Design the hub piece that joins shaft, magnet ring and propeller in a drone's outer-rotor motor. Heights are in mm from the mounting face.
- Shaft: 5.03 press seat, with a 6 mm collar whose top is at 16.8.
- Propeller: 13 mm hub, clamped against this piece at 20.5 by about 400 N.
- Steel ring: outside 33, bore 30.6, top edge at 16; to be held concentric for good.
- Fourteen magnets, 4.5 wide and 1 thick, from 6.8 to 13.8, glued inside the ring; they need equal spacing.
- Fixed inside: a stator 28 in diameter up to 13.5, and coils within 26 in diameter up to 15.5.
- Peak torque 0.35 N m, speed 26,000 rpm.
- The coils need cooling air.
- Low mass; outdoor use.
- 2,000 a year.

Concentricity at 26,000 rpm asks for a turned piece, with its openings milled afterwards. 7075 aluminium is light and strong enough for thin ribs.

The underside is at 16.8 mm, on the shaft's collar and 1.3 mm clear of the coils. A 12 mm seat at 20.5 mm carries the propeller.

The steel ring presses on a 30.64 mm spigot, 0.04 mm over its bore, up to a shoulder at 16 mm. Below the spigot, fourteen pockets leave a comb of teeth 1.2 mm high. They hold the magnets' upper ends with 0.06 mm of play, so spacing needs no jig. The comb's 28.8 mm bore clears the stator by 0.4 mm a side.

Six wide windows between radii of 7.3 and 14.3 mm let air at the coils. A slot splits each spoke into two 1 mm ribs. Peak torque puts about 2 N on each of the twelve, which bends them to roughly 25 MPa.

CAD program (CadQuery, mm):

```python
"""Motor bell."""

from math import asin, cos, degrees, radians, sin
import cadquery as cq

MAGNETS = 14
MAGNET_W = 4.5
MAGNET_H = 7
MAGNET_Z = 6.8
COMB_H, COMB_D, MAGNET_PLAY = 1.2, 30.5, 0.06  # teeth on the bell's spigot space the magnets
BELL_D = 33
RING_TOP = 16
SPIGOT_D, SPIGOT_BORE, BELL_CEILING, BELL_RIM, BELL_CROWN, SEAT_Z, SEAT_D = 30.64, 28.8, 16.8, 18.3, 20, 20.5, 12
BELL_WINDOWS, BELL_WINDOW_IN, BELL_WINDOW_OUT, BELL_WEB, BELL_SLOT_W, BELL_WINDOW_R = 6, 7.3, 14.3, 3.8, 1.8, 1.3
SHAFT_D = 5
EDGE = 0.3  # lead-in chamfers


def polar(r, angle, centre=(0, 0)):
    return centre[0] + r * cos(radians(angle)), centre[1] + r * sin(radians(angle))


BELL_SPIGOT_Z = MAGNET_Z + MAGNET_H
COMB_Z = BELL_SPIGOT_Z - COMB_H


def bell_window():
    """One of six wide windows."""
    half = 180 / BELL_WINDOWS
    a_in = half - degrees(asin(BELL_WEB / 2 / BELL_WINDOW_IN))
    a_out = half - degrees(asin(BELL_WEB / 2 / BELL_WINDOW_OUT))
    return (
        cq.Workplane("XY")
        .moveTo(*polar(BELL_WINDOW_IN, -a_in))
        .threePointArc((BELL_WINDOW_IN, 0), polar(BELL_WINDOW_IN, a_in))
        .lineTo(*polar(BELL_WINDOW_OUT, a_out))
        .threePointArc((BELL_WINDOW_OUT, 0), polar(BELL_WINDOW_OUT, -a_out))
        .close()
        .extrude(SEAT_Z)
        .edges("|Z")
        .fillet(BELL_WINDOW_R)
    )


def bell_slots():
    """The slim slots in the double spokes beside the windows."""
    return (
        cq.Workplane("XY")
        .polarArray((BELL_WINDOW_IN + BELL_WINDOW_OUT) / 2, 180 / BELL_WINDOWS, 360, BELL_WINDOWS)
        .slot2D(BELL_WINDOW_OUT - BELL_WINDOW_IN, BELL_SLOT_W)
        .extrude(SEAT_Z)
    )


def bell_crown():
    """The bell's outside, from the propeller's seat to the rim."""
    r = BELL_D / 2
    return [(SEAT_D / 2, SEAT_Z), (SEAT_D / 2 + SEAT_Z - BELL_CROWN, BELL_CROWN), (r - 2 * EDGE, BELL_RIM), (r, BELL_RIM - 2 * EDGE)]


def bell_spigot():
    """From the tips of the teeth, which lead the flux ring on, to the shoulder that stops it."""
    comb, spigot = COMB_D / 2, SPIGOT_D / 2
    return [(comb - EDGE, COMB_Z), (comb, COMB_Z + EDGE), (comb, BELL_SPIGOT_Z), (spigot, BELL_SPIGOT_Z + EDGE), (spigot, RING_TOP), (BELL_D / 2, RING_TOP)]


def magnet_pockets():
    return (
        cq.Workplane("XY")
        .polarArray(SPIGOT_BORE / 2 + EDGE, 0, 360, MAGNETS)
        .rect(MAGNET_W, MAGNET_W + MAGNET_PLAY)
        .extrude(BELL_SPIGOT_Z)
        .edges("|Z")
        .fillet(1.7)
    )


bore, c = SHAFT_D / 2, EDGE
bell = (
    cq.Workplane("XZ")
    .polyline([(bore, SEAT_Z), *bell_crown(), *reversed(bell_spigot()), (SPIGOT_BORE / 2, COMB_Z), (SPIGOT_BORE / 2, BELL_CEILING), (bore + c, BELL_CEILING), (bore, BELL_CEILING + c)])
    .close()
    .revolve(360, (0, 0, 0), (0, 1, 0))
)
window = bell_window()
for i in range(BELL_WINDOWS):
    bell = bell.cut(window.rotate((0, 0, 0), (0, 0, 1), i * 360 / BELL_WINDOWS))
bell = bell.cut(bell_slots()).cut(magnet_pockets())

result = bell
```
